In a floor robot, a fan motor stands upright in a scroll, with its impeller over it like a bell. This part holds the motor. Datum: the fan's axis, z from the floor.
- Scroll rim at z 23.8, wall 1.6. Its inside is two half circles of radius 34.25, centred 4.75 to either side and turned by 40°. A cover lies above.
- 2.6 screws at (±39.5, ±17.5) pass from the cover into the scroll.
- The cover has 2.08 holes at (34.2, −15.4) and (−34.2, 15.4).
- Motor: 24.4 across, 30.8 long, mounting face up at z 42.3, 6.4 boss, two M2 holes 17 apart.
- Impeller: 55 across, underside at z 27.6; its bell is 28.8 across inside, roof at z 45.9.
- Air leaves the impeller's rim and must get down into the scroll.
- 8 W motor, 13,000 rpm; it must be cooled.
- Motor and impeller come out together. 200,000 a year.

The motor's mounting face is inside the impeller's bell, so the carrier has to reach up into it. I use a plate with a cup: the plate lies between scroll and cover, and the cup rises over the can to its mounting face. Its wall is about 1.2 mm and leaves some 0.8 to the spinning bell.

The plate is 1.5 thick. Outside a 54 mm disc it is open, so air drops from the impeller's rim into the scroll. Two bars, 4 wide, cross the opening and carry the middle.

A closed cup would wrap the can in plastic. Two windows, up to 15 wide, bare it to the air that whirls in the bell.

The cover's four screws pass through the carrier's ears. With them out, motor and impeller lift away as one. Two dowels on top centre the cover round the impeller. ABS, injection moulded, is stiff enough; the can's temperature is to be tested.

CAD program (build123d, mm):

```python
"""Fan carrier. It lies between scroll and cover, under their screws, so that motor and impeller go in and come out as one."""

import math
from build123d import *

ADD = Mode.ADD
CUT = Mode.SUBTRACT
SIDES = (1, -1)  # right, left
FAR = 220  # beyond every piece
DRAFT = 1
SHUT_DRAFT = 3
THIN = 1.6
TINY, SMALL, MEDIUM, LARGE = 2, 2.2, 2.6, 2.9
CLEAR = {TINY: 2.1, SMALL: 2.4, MEDIUM: 2.9, LARGE: 3.2}
MOTOR_D = 24.4
MOTOR_BOSS_D = 6.4
MOTOR_HOLES = [(0, 8.5), (0, -8.5)]
IMPELLER_R = 27.5
SCROLL_R, SCROLL_OFFSET, SCROLL_ANGLE, SCROLL_Z = 34.25, 4.75, 40, 23.8
CARRIER_Z, CARRIER_DOWELS, CUP_T = SCROLL_Z + 1.5, [(34.2, -15.4), (-34.2, 15.4)], 1.2
FAN_EARS = [(s * 39.5, t * 17.5) for s in SIDES for t in SIDES]
FAN_MOTOR_Z = 42.3


def outline(*corners):
    """A polygon; a third number rounds that corner."""
    with BuildSketch() as sketch:
        Polygon(*[c[:2] for c in corners], align=None)
        for c in corners:
            if len(c) > 2:
                fillet(sketch.vertices().sort_by_distance(c[:2])[0], c[2])
    return sketch.sketch


def slab(x0, x1, y0, y1, r=0, grow=0):
    x0, x1, y0, y1 = min(x0, x1) - grow, max(x0, x1) + grow, min(y0, y1) - grow, max(y0, y1) + grow
    return blocks([((x0 + x1) / 2, (y0 + y1) / 2)], x1 - x0, y1 - y0, r and r + grow)


def blocks(spots, w, h, r=0):
    with BuildSketch() as sketch:
        with Locations(*spots):
            RectangleRounded(w, h, r) if r else Rectangle(w, h)
    return sketch.sketch


def discs(spots, d):
    with BuildSketch() as sketch:
        with Locations(*spots):
            Circle(d / 2)
    return sketch.sketch


def disc(d, at=(0, 0)):
    return discs([at], d)


def prism(sketch, z0, z1, angle=DRAFT, r=0):
    """The sketch at z0, drawn to z1 and narrowing on the way by the draft angle; r rounds its edges at z1."""
    way, solids = math.copysign(1, z1 - z0), []
    for face in sketch.faces():
        with BuildPart() as one:
            extrude(Pos(0, 0, z0) * face, abs(z1 - z0), dir=(0, 0, way))
            if angle:
                draft([f for f in one.faces() if abs(f.normal_at().Z) < 0.5], Plane((0, 0, z0), z_dir=(0, 0, way)), angle)
            if r:
                fillet(one.edges().group_by(Axis.Z)[-1 if way > 0 else 0], r)
        solids.append(one.part.solid())
    return Part(solids)


def pad(sketch, z0, z1, angle=DRAFT, mode=ADD, r=0):
    add(prism(sketch, z0, z1, angle, r), mode=mode)


def pocket(sketch, z0, z1, angle=DRAFT, r=0):
    pad(sketch, z0, z1, angle, CUT, r)


def holes(spots, d, z0, z1, angle=0):
    pocket(discs(spots, d), z0, z1, angle)


def lathed(*corners):
    """A solid of revolution about z from (r, z) corners."""
    with BuildPart() as part:
        revolve(Plane.XZ * outline(*corners), Axis.Z)
    return part.part


def scroll_plan(grow=0):
    """Two half turns of a volute, each ending at a cut-off."""
    half = Pos(-SCROLL_OFFSET, 0) * (disc(2 * (SCROLL_R + grow)) & slab(-FAR, FAR, -grow, FAR))
    return Rot(0, 0, SCROLL_ANGLE) * (half + Rot(0, 0, 180) * half)


def fan_ears_plan():
    return discs(FAN_EARS, 6.6) + blocks([(0.9 * x, 0.9 * y) for x, y in FAN_EARS], 9, 5)


def motor_cup():
    """The room that the fan's motor takes in its carrier."""
    r = MOTOR_D / 2 + 0.1
    return lathed((0, SCROLL_Z), (r + 0.7, SCROLL_Z), (r + 0.2, SCROLL_Z + 0.5), (r, FAN_MOTOR_Z), (0, FAN_MOTOR_Z))


def cup_windows():
    """They bare the can to the air that whirls in the impeller's bell."""
    return prism(blocks([(s * (MOTOR_D / 2 + 2.1), 0) for s in SIDES], 10, 15), FAN_MOTOR_Z + CUP_T, CARRIER_Z, SHUT_DRAFT)


r, top = MOTOR_D / 2 + 0.1, FAN_MOTOR_Z + CUP_T
spokes = blocks([(0, s * 13) for s in SIDES], 2 * FAR, 4)
with BuildPart() as carrier:
    pad(scroll_plan(THIN) + fan_ears_plan() - (scroll_plan() - disc(2 * IMPELLER_R - 1) - spokes), SCROLL_Z, CARRIER_Z, 0)
    add(lathed((0, SCROLL_Z), (r + CUP_T + 0.25, SCROLL_Z), (r + CUP_T + 0.05, top, 1.2), (0, top)))
    add([motor_cup(), cup_windows()], mode=CUT)
    holes([(0, 0)], MOTOR_BOSS_D + 0.1, FAN_MOTOR_Z, top)
    holes(MOTOR_HOLES, 2.2, FAN_MOTOR_Z, top)
    holes(FAN_EARS, CLEAR[MEDIUM], SCROLL_Z, CARRIER_Z)
    pad(discs(CARRIER_DOWELS, 2), CARRIER_Z, CARRIER_Z + 1.8, 3)

result = carrier.part
```
